This part carries both eyepieces of a small binocular and slides for focus. Distances are from the body's end face, heights from its centreline.

- Eyepiece hinges: heights ±17.5 mm, travelling 3 to 14 mm outside. Each eyepiece has a 6.2 mm tab with a 2 mm hole and stop faces 2.6 mm from the axis, for 0 and 90 degrees. A spring in one end pushes it sideways; the other end has crossed V grooves 0.4 mm deep.
- Body: a 7.2 x 5.3 mm opening in a 2.5 mm end wall. Behind it, to 28.8 mm, walls 19.2 mm apart have grooves 0.9 mm deep and 2.6 mm high. Another wall stands at 46.5 mm.
- Focus nut: centred 33 mm inside, bore 7.4 mm, one right-hand rib of 3 mm lead, 1.9 mm wide, 5.8 mm inside.
- A sprung 3.2 mm pad presses from below at 15.5 mm.

A finger pushes 15 N on a raised eyepiece, 23.8 mm from its hinge. We need 200,000 yearly.

One ABS moulding joins both hinges, so the eyepieces move together.

The stem is 7 mm round with flats 5 mm apart. The pad slides on one flat, and the mould's slides meet on both, which frees the thread. The 15 N push bends the stem with 15 x 41.3 = 620 N mm; at a section modulus of 24 mm³ that is 26 MPa.

Wings 20.8 mm across and 15 mm long run in the body's grooves and stop the stem from turning. Their outer ends meet the end wall at full travel, and the web meets the end face at the other end.

The web is 12 x 3 mm with a 4 mm rib behind it. Each hinge has a 6.65 mm slot: the tab, 0.05 mm on one side and 0.4 mm on the other. That lets the tab ride over a V rib 0.35 mm high, which clicks into its grooves. A shelf in each slot takes the tab's stop faces.

CAD program (CadQuery, mm):

```python
"""Carrier. Origin midway between its hinges; the rod runs along z."""

from math import radians, tan
import cadquery as cq

END_WALL = 2.5
STEM_END = -63.5  # the body's end face, from the same zero as BAR_Y and NUT_Y
LEDGE = 0.9  # the body's walls are thicker by this, and rebated at the seam between its two halves to guide the carrier's wings
HOLE_D = 2
HINGE_W, SEAT_GAP, LIFT_GAP = 6.2, 0.05, 0.4  # the middle knuckle, and its gaps on the rib's side and on the spring's
CLICK_W, CLICK_H, CLICK_L = 1, 0.3, 4.9  # the greased rib bears on both flanks and points at the lens when that is up
SLOT_W, SPRING_X = SEAT_GAP + HINGE_W + LIFT_GAP, HINGE_W / 2 + LIFT_GAP
AXIS_Z = 31  # each telescope's axis: an eye spacing of 62
EYE_REACH = 13.5
BAR_Y, BAR_Z, BAR_W, BAR_R = -72, AXIS_Z - EYE_REACH, 24, 2.6
WEB_W, WEB_T, WEB_RIB_W, SHELF_T = 12, 3, 4, 2  # the ribbed web joins the two bars
ROD_D, ROD_FLATS, ROD_END = 7, 5, 49
LEAD = 3
THREAD_DEPTH = 0.8
THREAD_FLANK = 30
GROOVE_W = 2
WING_W, WING_T, WING_L = 20.8, 2.4, 15
STROKE = 11  # lenses 92.2 to 103.2 apart: sharp at 94.4 for far things, at 102.7 for 2 m
RUN_IN = STEM_END - BAR_Y - WEB_T
RUN_OUT = STROKE - RUN_IN
NUT_Y = -30.5


def vee(depth, length):
    """A rib with flanks of 45 degrees. It crosses a hinge's axis along y, and reaches so deep into the middle knuckle's -x face."""
    flank = [(d - HINGE_W / 2, CLICK_W / 2 - d) for d in (-SEAT_GAP, depth)]
    outline = [(x, -z) for x, z in flank] + flank[::-1]
    return cq.Workplane("XZ").polyline(outline).close().extrude(length / 2, both=True)


def thread_turn(z):
    """A turn of the right-hand focus thread's groove, from +y round to +y, in step with a thread that passes +x at height z."""
    inner, outer = ROD_D / 2 - THREAD_DEPTH, ROD_D / 2 + 0.5
    half = [GROOVE_W / 2 + (r - ROD_D / 2) * tan(radians(THREAD_FLANK)) for r in (inner, outer)]
    helix = cq.Workplane(obj=cq.Wire.makeHelix(LEAD, LEAD, ROD_D / 2))
    return (
        cq.Workplane("XZ")
        .polyline([(inner, -half[0]), (outer, -half[1]), (outer, half[1]), (inner, half[0])])
        .close()
        .sweep(helix, isFrenet=True)
        .rotate((0, 0, 0), (0, 0, 1), 90)
        .translate((0, 0, z + LEAD / 4))
    )


def hinge_bar():
    """Two knuckles on a shelf, which lies toward +y. Origin on the hinge's axis."""
    bar = (
        cq.Workplane("YZ")
        .moveTo(0, -BAR_R)
        .lineTo(BAR_R + SHELF_T, -BAR_R)
        .lineTo(BAR_R + SHELF_T, BAR_R)
        .lineTo(0, BAR_R)
        .threePointArc((-BAR_R, 0), (0, -BAR_R))
        .close()
        .extrude(BAR_W / 2, both=True)
        .faces("<X or >X")
        .edges()
        .fillet(0.5)
    )
    shelf_top = cq.Workplane(origin=(0, BAR_R + SHELF_T / 2, 0)).box(
        BAR_W - 1, SHELF_T, WEB_T, centered=(True, True, False)
    )
    slot = cq.Workplane(origin=(SPRING_X - SLOT_W / 2, 0, 0)).box(SLOT_W, 2 * BAR_R, 4 * BAR_R)
    # The rib that clicks into the tab's grooves
    rib = vee(CLICK_H, CLICK_L).translate((0, BAR_R - CLICK_L / 2, 0))
    pin_hole = cq.Workplane("YZ").circle(HOLE_D / 2).extrude(BAR_W / 2, both=True)
    return bar.union(shelf_top).cut(slot).union(rib).cut(pin_hole)


shelf, nut_z, land = BAR_Z - BAR_R, NUT_Y - BAR_Y, WING_W / 2 - 2 * LEDGE

# Rod: the flats free its thread from the mould
rod = (
    cq.Workplane()
    .circle(ROD_D / 2)
    .extrude(ROD_END)
    .faces(">Z")
    .edges()
    .chamfer(1)
    .intersect(cq.Workplane().box(2 * ROD_D, ROD_FLATS, 3 * ROD_END))
)
for k in range(-3, 3):
    rod = rod.cut(thread_turn(nut_z + k * LEAD))

# Wings: their greased tips ride on the ledges and keep the eyepieces level; their ends are the outer stop
wing_top = [
    (WING_W / 2, WING_T / 2),
    (land, WING_T / 2),
    (0, WING_T / 2 + 0.3),
    (-land, WING_T / 2),
    (-WING_W / 2, WING_T / 2),
]
wings = (
    cq.Workplane(origin=(0, 0, STEM_END + END_WALL + RUN_OUT - BAR_Y))
    .polyline(wing_top + [(-x, -y) for x, y in wing_top])
    .close()
    .extrude(WING_L)
)

# Web, and a rib behind it that props the shelves under the eyepieces' heels
web = cq.Workplane().box(WEB_W, 2 * shelf, WEB_T, centered=(True, True, False))
web_rib = cq.Workplane().box(WEB_RIB_W, 2 * shelf, 2 * BAR_R)

bar = hinge_bar().translate((0, -BAR_Z, 0))

result = (
    rod.union(wings)
    .union(web)
    .union(web_rib)
    .union(bar)
    .union(bar.rotate((0, 0, 0), (0, 0, 1), 180))
)
```
